A powder feeder stands on its own scale, while the conveyor pipe that fills it is fixed to the building. This part closes the gap between them and must not disturb the weight.

- **Below:** the hopper's neck, 150 mm outside diameter and straight for 20 mm. A hose clamp 10 mm wide holds the joint.
- **Above:** a plain, upright plant pipe of 150 mm outside diameter, cut to suit and pushed in about 20 mm. It has no clamp.
- **Beside:** a vent tube, whose near side is 138 mm from the common axis.
- **Motion:** the scale sinks 0.6 mm under 100 kg, so 0.012 mm for a batch of 2 kg. That batch must be right within 10 g, and this part may use only a small share.
- **Product:** food powders and granules, falling through; no dust may escape.
- **Surroundings:** 10 to 40 °C, wiped wet.
- **Quantity:** 60 a year.

Softness decides this part. I press it in EPDM of 40 Shore A, with one round fold between two cuffs.

- **Fold:** 1 mm thick and 201 mm across. As thick as the 2.8 mm cuffs, it would be 2.8³ = 22 times as stiff in bending. I estimate 0.2 N/mm, still to be tested. Over 0.012 mm that is 0.0024 N, or a quarter of a gram.
- **Shape:** the fold's lower half slopes down toward the neck, but is nearly level at its root. Some stray powder will lie there until it is wiped out.
- **Cuffs:** moulded to 149.4 mm inside, so they stretch 0.6 mm over both pipes. Alone, that is too little to keep dust in: a stretch of 0.4% presses a cuff on with only about 2.5 mbar (1.7 N/mm² × 0.004 × 2.8 / 75), and on a pipe 0.6 mm under size with nothing. So each cuff takes a hose clamp. The plant pipe brings none, so I ask the feeder's designer to supply a second one like the lower, 10 mm wide for 155 mm. It must be tightened round the upper cuff before the feeder is filled.
- **Clamp seats:** a groove in each cuff, 10 mm wide and 0.4 mm deep, starting 2 mm from the cuff's end, keeps its clamp in place.
- **Room:** the fold stays 37 mm clear of the vent tube.

The whole part is 90 mm long. Two small ribs run round the lower cuff, and the mould parts at the fold's crest.

The part in OpenSCAD (millimetres):

```openscad
// Inlet bellows.

$fn = 240;

INLET_R = 75;
RUBBER = 2.5;
CUFF_GRIP = 0.3;  // a cuff is moulded smaller than the neck that it is stretched over
FOLD_WALL = 1;  // in 40 Shore A, so that the fold hardly pulls on the scale
INLET_BELLOWS = [INLET_R, 100.5, 24, 90];  // neck, crest, half, length
INLET_BELLOWS_Z = 763.5;
INLET_RIBS = [14.5, 17.5];
HOSE_W = 10;
HOSE_SEAT = 0.4;
HOSE_Z = 770.5;
eps = 0.01;

// Points of an arc, without its last one.
function arc(centre, r, from, to, steps) = [
    for (i = [0 : steps - 1])
        let (a = from + (to - from) * i / steps)
            centre + r * [cos(a), sin(a)]
];

// Half a solid of two necks and one round fold.
module fold_section(neck, crest, half, length, blend) {
    out = neck + blend - (crest - half);
    rise = sqrt(pow(half + blend, 2) - pow(out, 2));
    turn = atan2(rise, out);
    polygon(concat(
        [[0, -length / 2], [neck, -length / 2]],
        arc([neck + blend, -rise], blend, 180, 180 - turn, 16),
        arc([crest - half, 0], half, -turn, turn, 64),
        arc([neck + blend, rise], blend, 180 + turn, 180, 16),
        [[neck, rise], [neck, length / 2], [0, length / 2]]
    ));
}

module bellows(size, seats, ribs = []) {
    neck = size[0];
    crest = size[1];
    half = size[2];
    length = size[3];

    translate([0, 0, length / 2])
        rotate_extrude()
            difference() {
                union() {
                    fold_section(neck + RUBBER, crest, half, length, 1.5);
                    // parting bead, and ribs of the cuff
                    translate([crest - 0.2, 0])
                        circle(0.5, $fn = 32);
                    for (z = ribs)
                        translate([neck + RUBBER - 0.1, z - length / 2])
                            circle(0.5, $fn = 32);
                }
                // seat of a hose clamp
                for (z = seats)
                    translate([neck + RUBBER, z - length / 2])
                        square([2 * HOSE_SEAT, HOSE_W], center = true);
                fold_section(neck - CUFF_GRIP, crest - FOLD_WALL, half - FOLD_WALL,
                             length + 2 * eps, 1.5 + RUBBER);
            }
}

lower_seat = HOSE_Z - INLET_BELLOWS_Z;
upper_seat = INLET_BELLOWS[3] - lower_seat;  // for the clamp round the plant pipe

bellows(INLET_BELLOWS, [lower_seat, upper_seat], ribs = INLET_RIBS);
```
